- Main structure of a 73 g indoor quadcopter: carries everything, shields the propellers, and is what it lands on.
- Datum: floor level at the centre, nose to -x, mm.
- Motors at x ±23, y ±32.1, base face z 11, four M2 threads on a 9 mm circle. Propellers are 40 across, with tips up to z 24.4.
- Two stacked cells, 61 x 16.7 x 14 in all, go in from either end by hand. Foam pads 3 thick press on them at x ±19.7, squeezed by 1.
- Controller on 5 mm dampers with 3 mm bores, 18.4 from the centre on both axes; damper feet z 20.5, cover plate z 26.
- Canopy feet with 3 mm conical spigots at x -40.1, y ±8.8, z 24 and x 0, y ±23.6, z 23; 1.5 mm screws from below.
- The 12 mm lens, on a pivot at x -29.6, z 29, stops at level.
- Aerials and battery lead are tied at the tail.
- Two foam bumpers, 3 thick and 6 high, are glued on, one round the outside of each side's two ducts, from z 18.6 up to the rim's lip at z 24.6.
- Survives a 0.5 m fall, about 250 g.
- 20,000 a year.

Everything hangs on this part and it hits the floor first, so I make it in one piece, without joints, in tough PA6. At 20,000 a year an injection mould pays.

- **Ducts:** throat radius 20.8 round the 20 mm blades, walls about 1.1. The outboard rim rises to z 25.9, above the tips.
- **Motor pads:** 13 across and 2 thick, each on three forked struts that leave the air way open.
- **Cell bay:** 17.2 wide at the floor, in two hoops whose floors are ramped from both sides so that cells don't catch. The decks for the foam pads lie beyond the hoops, so two mould halves form the bay without slides.
- **Controller:** a 3 mm pillar rises through each damper to z 26 and takes the plate's screw in a blind hole, so no screw can reach the cells.
- **Nose:** two arms, 3 high, join the front bar to the ducts and run into the ends of the tall rims. A ledge at z 23 stops the lens.
- **Tail:** a bar with two eyes takes the ties.

The model, in build123d:

```python
"""Frame."""

import functools
import math
from build123d import *

DIAGONAL, MOTOR_X = 79, 23
MOTOR_Y = math.sqrt((DIAGONAL / 2) ** 2 - MOTOR_X**2)
THROAT_R, THROAT_Z, DUCT_R = 20.8, 20, 22
DUCT_Z, LOW_TOP, LIP_Z, RIM_Z = 18.4, 23, 24.6, 25.9
LIP_R, WIDE_LIP_R = 23.2, 23.9
TALL_FROM, LIP_STEP, LOW_FROM, LOW_TO = -44, 76, 153, 298
WAIST_R, WAIST_RUN, WAIST_Y = 6.2, 3.2, 41.2
WAIST_AT = math.degrees(math.acos(-MOTOR_X / math.hypot(DUCT_R + WAIST_R, WAIST_RUN)) - math.atan2(WAIST_RUN, DUCT_R + WAIST_R))
DRAFT = 1
PAD_D, PAD_Z, PAD_TOP, PAD_BORE, MOTOR_PCD, PAD_TURN = 13, 9, 11, 4, 9, 10
STRUT_AT, FORK, STEM_W, PRONG_W = -6, 21, 2.8, 2.3
STRUT_TOP = [(5, PAD_TOP - 0.1), (15, 13.1, 10, 11.7), (21.2, 21.2, 18.9, 16.3)]
STRUT_UNDER = [(21.7, 18.7), (15, 11.2, 19.3, 14.1), (5, PAD_Z + 0.1, 10, 9.7)]
BAY_W, BAY_FLOOR, CELLS_H, HOOP_W, RAIL_Z = 17.2, 1.6, 14, 19.4, 13
HOOPS, FLOOR_EDGE = [(-12.1, 4.5, 1.6), (6.2, 2.5, 1.05)], 0.6  # middle, length, and the run of the floor's two ramps
HOOP_FLARE, HOOP_DRAFT = 1.5, 2.2  # the legs' edges lean enough for the mould's halves to shut on each other there
CELL_PAD_W = 9
CELL_PAD_T = 3
CELL_PAD_SQUEEZE = 1
DECK_X, DECK_TOP, WEB_FROM, RAIL_TOP = 19.7, 18.8, 8, 19.6
DECK_Z = BAY_FLOOR + CELLS_H - CELL_PAD_SQUEEZE + CELL_PAD_T
DECK_NEAR, DECK_FAR = DECK_X - CELL_PAD_W / 2, DECK_X + CELL_PAD_W / 2
STACK_PITCH, POST_D, POST_TOP, RIB_W = 26, 4.8, 20.5, 1.4
STACK_R = STACK_PITCH / math.sqrt(2)
STACK = [(STACK_R, 0), (0, STACK_R), (-STACK_R, 0), (0, -STACK_R)]
PILLAR_D = 3
PLATE_Z = 26
PLATE_T = 1
SCREW_L = 6
PILOT_D = 1.15
CLEAR_D = 1.7
HEAD_SEAT_D = 3.2
BAR_Z, BAR_TOP, FRONT_BAR_X, REAR_BAR_X, BAR_T = 21, 24, -41.1, 36, 1.4
NOSE_SCREW, NOSE_BOSS_W, NOSE_BOSS_CORNER, LEG_SCREW_Y = (-40.1, 8.8), 5.4, 1.2, 23.6
NOSE_ARM_X, NOSE_ARM_Y, NOSE_ARM_SPAN = (-41.2, -38.6), 10, 9  # the arm from a nose boss to its duct, and the degrees of the wall that it takes
NOSE_SEAT_Z, LEG_SEAT_Z = 21.7, 20.7
SPIGOT_D, SPIGOT_H, SPIGOT_TAPER, SPIGOT_PLAY = 3, 0.7, 15, 0.25  # each foot has a spigot that finds its socket in the frame
FEET = [((x, side * y), seat, top) for (x, y), seat, top in ((NOSE_SCREW, NOSE_SEAT_Z, BAR_TOP), ((0, LEG_SCREW_Y), LEG_SEAT_Z, LOW_TOP)) for side in (1, -1)]
EYE = (34.3, 5.5)
EYE_D = 2.1
PIVOT_Z = 29
LENS_D = 12
REAR_BAR_Z = 20.5
REAR_BAR_H = 2.5


def polar(radius, degrees, centre=(0, 0)):
    return centre[0] + radius * math.cos(math.radians(degrees)), centre[1] + radius * math.sin(math.radians(degrees))


def lean(height, degrees=DRAFT):
    return height * math.tan(math.radians(degrees))


def profile(corners, plane=Plane.XY):
    """A closed sketch. A corner with four numbers is reached by an arc through its last two."""
    with BuildSketch(plane) as sketch:
        with BuildLine():
            for start, end in zip(corners, [*corners[1:], corners[0]]):
                if len(end) == 4:
                    ThreePointArc(start[:2], end[2:], end[:2])
                else:
                    Line(start[:2], end)
        make_face()
    return sketch.sketch


def radial(degrees=0, centre=(0, 0)):
    """The upright plane that points away from a vertical axis."""
    return Plane(origin=(*centre, 0), x_dir=(*polar(1, degrees), 0), z_dir=(*polar(1, degrees - 90), 0))


def turned(corners, start=0, end=360, centre=(0, 0)):
    """A body of revolution about a vertical axis, from (r, z) corners."""
    with BuildPart() as body:
        revolve(profile(corners, radial(start, centre)), Axis((*centre, 0), (0, 0, 1)), end - start)
    return body.part


def drafted(corners, z_from, z_to, draft=DRAFT):
    """A prism that narrows from z_from toward z_to."""
    with BuildPart() as body:
        extrude(profile(corners, Plane.XY.offset(z_from)), amount=abs(z_to - z_from), dir=(0, 0, math.copysign(1, z_to - z_from)), taper=draft)
    return body.part


def peg(centre, d, z_from, z_to, draft=DRAFT):
    """A round boss or core that narrows from z_from toward z_to."""
    return turned([(0, z_from), (d / 2, z_from), (d / 2 - lean(abs(z_to - z_from), draft), z_to), (0, z_to)], centre=centre)


def across(corners, width):
    """A side profile (x, z) drawn through along y."""
    with BuildPart() as body:
        extrude(profile(corners, Plane.XZ), amount=width / 2, both=True)
    return body.part


def rect(x0, x1, y0, y1):
    return [(x0, y0), (x1, y0), (x1, y1), (x0, y1)]


def flipped(corners):
    return [(x, -y) for x, y in reversed(corners)]


MOTOR = (MOTOR_X, MOTOR_Y)
WAIST_START = polar(WAIST_RUN, WAIST_AT + 90, MOTOR)
WAIST = polar(DUCT_R + WAIST_R, WAIST_AT, WAIST_START)


def rim_section(lip, inside):
    return [(inside, DUCT_Z), (DUCT_R - 0.1, DUCT_Z), (DUCT_R, LIP_Z), (lip, LIP_Z + 0.1), (lip, RIM_Z - 0.5), (lip - 0.4, RIM_Z), (inside, RIM_Z)]


def round_waist(section):
    """A section of the duct's outside, carried from the duct round the hollow waist to the middle."""
    with BuildPart() as body:
        extrude(profile(section, radial(WAIST_AT, MOTOR)), amount=WAIST_RUN, dir=(*polar(1, WAIST_AT + 90), 0))
        add(turned([(DUCT_R + WAIST_R - r, z) for r, z in section], 270, WAIST_AT + 180, WAIST))
    return body.part


@functools.cache
def strut():
    """One of a pad's three struts: a stem, a fork and two prongs that rise to the duct."""
    side = lambda r, way: polar(way * PRONG_W / 2, FORK + 90, polar(r, FORK))
    half = [(4, STEM_W / 2), (11.5, STEM_W / 2), side(13.6, 1), side(23, 1), side(23, -1), side(15.4, -1)]
    with BuildPart() as body:
        with BuildSketch(Plane.XY.offset(LOW_TOP)) as plan:
            add(profile([*flipped(half), *half, (14.2, 0)]))
            fillet(plan.vertices().group_by(Axis.X)[1], 2)
        extrude(amount=PAD_Z - 1 - LOW_TOP, taper=0.7)
        add(turned([*STRUT_TOP, *STRUT_UNDER], -40, 40), mode=Mode.INTERSECT)
    return body.part


@functools.cache
def duct():
    """The rear right duct with its cradle, and its half of the waist."""
    inside = THROAT_R - 1
    with BuildPart() as body:
        add(round_waist(rim_section(WIDE_LIP_R, DUCT_R - 5)))
        add(drafted(rect(-10, 20, 25, WAIST_Y), RIM_Z + 1, DUCT_Z - 1), mode=Mode.SUBTRACT)
        add(turned(rim_section(LIP_R, inside), TALL_FROM, LIP_STEP, MOTOR))
        add(turned(rim_section(WIDE_LIP_R, inside), LIP_STEP, WAIST_AT, MOTOR))
        add(turned([(inside, DUCT_Z), (DUCT_R - 0.1, DUCT_Z), (DUCT_R - 0.02, BAR_TOP - 1), (inside, BAR_TOP - 1)], LOW_TO, 360 + TALL_FROM, MOTOR))
        add(turned([(inside, DUCT_Z), (DUCT_R, DUCT_Z), (DUCT_R - 0.08, LOW_TOP), (inside, LOW_TOP)], LOW_FROM, LOW_TO, MOTOR))
        add(bore(), mode=Mode.SUBTRACT)
        with Locations(Pos(*MOTOR)):
            with PolarLocations(0, 3, STRUT_AT):
                add(strut())
        add(peg(MOTOR, PAD_D, PAD_TOP, PAD_Z))
        with Locations((*MOTOR, PAD_TOP)):
            Cylinder(PAD_D / 2 + 0.1, 2, align=(Align.CENTER, Align.CENTER, Align.MIN), mode=Mode.SUBTRACT)
            Hole(PAD_BORE / 2, 3)
            with PolarLocations(MOTOR_PCD / 2, 4, PAD_TURN):
                Hole(1.1, 3)
    return body.part


def bore():
    """The air way: a bell mouth, the throat and a slight flare below it."""
    return turned([(0, DUCT_Z - 1), (THROAT_R + 0.15, DUCT_Z - 1), (THROAT_R, THROAT_Z), (THROAT_R + 0.08, 24), (22.7, RIM_Z + 0.02, 21.45, 25.35), (22.7, RIM_Z + 1), (0, RIM_Z + 1)], centre=MOTOR)


def bay_section(x, floor):
    """Across the bay at x, above a floor; it opens upward by its draft."""
    top = DECK_TOP + 4
    low, high = (BAY_W / 2 + lean(z - BAY_FLOOR, 0.6) for z in (floor, top))
    with BuildSketch(Plane.YZ.offset(x)) as section:
        Polygon((-low, floor), (low, floor), (high, top), (-high, top), align=None)
        fillet(section.vertices().group_by(Axis.Y)[0], 0.6)
    return section.sketch


@functools.cache
def cell_bay():
    """The room for the cells between the rails; each hoop's floor is ramped from both sides."""
    ramps = [(x + way * (length / 2 - run), floor) for x, length, ramp in HOOPS for way, run, floor in ((-1, 0, FLOOR_EDGE), (-1, ramp, BAY_FLOOR), (1, ramp, BAY_FLOOR), (1, 0, FLOOR_EDGE))]
    with BuildPart() as body:
        loft([bay_section(*station) for station in ((-DECK_FAR - 1, FLOOR_EDGE), *ramps, (DECK_FAR + 1, FLOOR_EDGE))], ruled=True)
    return body.part


def pilot(centre, mouth, floor):
    """A blind cored hole for a thread-forming screw, with its lead-in"""
    way, r = math.copysign(1, floor - mouth), PILOT_D / 2 + 0.04
    return turned([(0, mouth - way * 0.3), (r + 0.2, mouth - way * 0.3), (r + 0.2, mouth), (r, mouth + way * 0.3), (r - lean(abs(floor - mouth), 0.6), floor), (0, floor)], centre=centre)


def spigot(centre, top, play=0):
    """The cone under a foot of the canopy, or with play its socket"""
    return peg(centre, SPIGOT_D + play + 2 * lean(0.3, SPIGOT_TAPER), top + 0.3, top - SPIGOT_H - play / 2, SPIGOT_TAPER)


def foot_holes():
    # Counterbored from below for the canopy's screws
    return [turned([(0, seat - 3), (HEAD_SEAT_D / 2 + 0.05, seat - 3), (HEAD_SEAT_D / 2, seat), (CLEAR_D / 2 + 0.08, seat), (CLEAR_D / 2 + 0.05, top - SPIGOT_H), (0, top - SPIGOT_H)], centre=centre)
            for centre, seat, top in FEET]


def post(centre):
    """A damper's seat, and the pillar that rises through it"""
    r, tip = PILLAR_D / 2, PILLAR_D / 2 - lean(PLATE_Z - POST_TOP, 0.6)
    return turned([(0, DECK_Z), (POST_D / 2 - 0.05, DECK_Z), (POST_D / 2, DECK_TOP - 0.2), (POST_D / 2 - 0.05, POST_TOP), (r, POST_TOP), (tip, PLATE_Z - 0.3), (tip - 0.15, PLATE_Z), (0, PLATE_Z)], centre=centre)


def cradle():
    """Two rails, the hoops that hang from them, and the decks and webs that tie them to the ducts."""
    half_bay, rail_y = BAY_W / 2 + 0.2, HOOP_W / 2 + lean(RAIL_TOP, 0.7)
    with BuildPart() as body:
        for x, length, _ in HOOPS:
            near, far, taper, flare = x - length / 2, x + length / 2, lean(RAIL_Z - HOOP_FLARE, HOOP_DRAFT), HOOP_FLARE
            add(across([(near, 0), (far, 0), (far + taper, RAIL_Z - flare), (far + flare, RAIL_Z + 0.1, far + taper + 0.3, RAIL_Z - 0.4), (far + flare, RAIL_Z + 1),
                        (near - flare, RAIL_Z + 1), (near - flare, RAIL_Z + 0.1), (near - taper, RAIL_Z - flare, near - taper - 0.3, RAIL_Z - 0.4)], HOOP_W + 2))
        rail = [(DECK_NEAR + 1, RAIL_Z), (DECK_FAR, DECK_Z), (DECK_FAR, RAIL_TOP)]
        add(across([*rail, *[(-x, z) for x, z in reversed(rail)]], HOOP_W + 2))
        with BuildSketch(Plane.YZ) as section:
            with Locations((0, RAIL_TOP / 2)):
                Trapezoid(2 * rail_y, RAIL_TOP, 89.3, rotation=180)
            fillet(section.vertices().group_by(Axis.Y)[0], 0.8)
        extrude(amount=DECK_FAR + 1, both=True, mode=Mode.INTERSECT)
        add(cell_bay(), mode=Mode.SUBTRACT)
        # the mouths widen toward the ends
        mouth = [(DECK_NEAR, half_bay + 0.07), (DECK_FAR + 1, half_bay + 0.35)]
        for turn in (0, 180):
            add(Rot(0, 0, turn) * drafted([*flipped(mouth), *mouth], RAIL_Z - 1, RAIL_TOP + 0.1, 0.6), mode=Mode.SUBTRACT)
    with BuildPart() as web:
        add(drafted([(WEB_FROM, rail_y - 0.4), (DECK_FAR, rail_y - 0.4), (DECK_FAR, 15), (WEB_FROM + 5.5, 15)], RAIL_TOP, DECK_Z, 0))
        add(peg(MOTOR, 2 * (THROAT_R + 0.6), DECK_Z - 1, RAIL_TOP + 1, 0), mode=Mode.SUBTRACT)
    with BuildPart() as gusset:
        add(drafted(rect(-1, RIB_W / 2 + 0.05, half_bay + 0.3, STACK_R), RAIL_TOP, RAIL_Z))
        split(bisect_by=Plane((0, STACK_R, DECK_Z - 0.3), z_dir=(0, *polar(1, 110))))
    with BuildPart() as ties:
        add([web.part, gusset.part])
        add(drafted(rect(DECK_NEAR, DECK_FAR, 0, rail_y - 0.4), DECK_TOP, DECK_Z, 0))
        add(drafted(rect(STACK_R - RIB_W / 2, STACK_R + RIB_W / 2, -1, 11.2), DECK_TOP - 0.3, POST_TOP - 0.3))
        # the side post, which the gusset joins to the rail, is ribbed to the ducts
        add(drafted(rect(-1, 6.9, STACK_R - RIB_W / 2, STACK_R + RIB_W / 2), DECK_Z - 0.3, POST_TOP - 0.3))
        split(bisect_by=Plane.YZ)
        split(bisect_by=Plane.XZ, keep=Keep.BOTTOM)
        mirror(about=Plane.YZ)
        mirror(about=Plane.XZ)
        add([body.part, *map(post, STACK)])
    return ties.part


def nose_arm():
    """From the right nose boss to its duct. It joins the wall over its whole height, and runs into the end of the tall rim."""
    wall = lambda r, turn: polar(r, 180 - TALL_FROM + turn, (-MOTOR_X, MOTOR_Y))
    root = [wall(DUCT_R, NOSE_ARM_SPAN), wall(THROAT_R - 1, NOSE_ARM_SPAN), wall(THROAT_R - 1, -1), wall(DUCT_R - 0.5, -1)]
    with BuildPart() as arm:
        add(drafted([*((x, NOSE_ARM_Y) for x in NOSE_ARM_X), *root], BAR_TOP, BAR_Z))
        add(mirror(bore(), Plane.YZ, mode=Mode.PRIVATE), mode=Mode.SUBTRACT)
    return arm.part


with BuildPart() as half:
    add(duct())
    add(mirror(duct(), Plane.YZ, mode=Mode.PRIVATE))
    # the leg's seat and a web, between the ducts
    add(drafted([(-2.3, 26), (-4, LEG_SCREW_Y - 2.1), (4, LEG_SCREW_Y - 2.1), (2.3, 26)], DUCT_Z, LOW_TOP))
    add(drafted(rect(-1.7, 1.7, 30, 31.4), DUCT_Z, LOW_TOP))
    # front bar with the nose's boss, and the ledge on which the lens stops
    add(drafted(rect(FRONT_BAR_X - BAR_T / 2, FRONT_BAR_X + BAR_T / 2 - 0.1, -1, NOSE_SCREW[1]), BAR_TOP, BAR_Z))
    add(drafted(rect(FRONT_BAR_X, -38.4, -1, NOSE_SCREW[1]), PIVOT_Z - LENS_D / 2, BAR_Z))
    with BuildSketch(Plane.XY.offset(BAR_TOP)) as boss:
        with Locations(NOSE_SCREW):
            Rectangle(NOSE_BOSS_W, NOSE_BOSS_W)
        chamfer(boss.vertices(), NOSE_BOSS_CORNER)
    extrude(amount=BAR_Z - BAR_TOP, taper=DRAFT)
    add(nose_arm())
    # rear bar with an eye
    add(drafted(rect(REAR_BAR_X - BAR_T / 2, REAR_BAR_X + BAR_T / 2, -1, 14.8), REAR_BAR_Z + REAR_BAR_H, REAR_BAR_Z))
    add(peg(EYE, 4, REAR_BAR_Z + REAR_BAR_H, REAR_BAR_Z))
    add(peg(EYE, EYE_D, BAR_TOP, BAR_Z - 1), mode=Mode.SUBTRACT)
    split(bisect_by=Plane.XZ, keep=Keep.BOTTOM)
with BuildPart() as frame:
    add(half.part)
    mirror(about=Plane.XZ)
    add(cradle())
    add([pilot(centre, PLATE_Z, PLATE_Z + PLATE_T - SCREW_L - 0.7) for centre in STACK], mode=Mode.SUBTRACT)
    add([*foot_holes(), *(spigot(centre, top, SPIGOT_PLAY) for centre, _, top in FEET)], mode=Mode.SUBTRACT)

result = frame.part
```
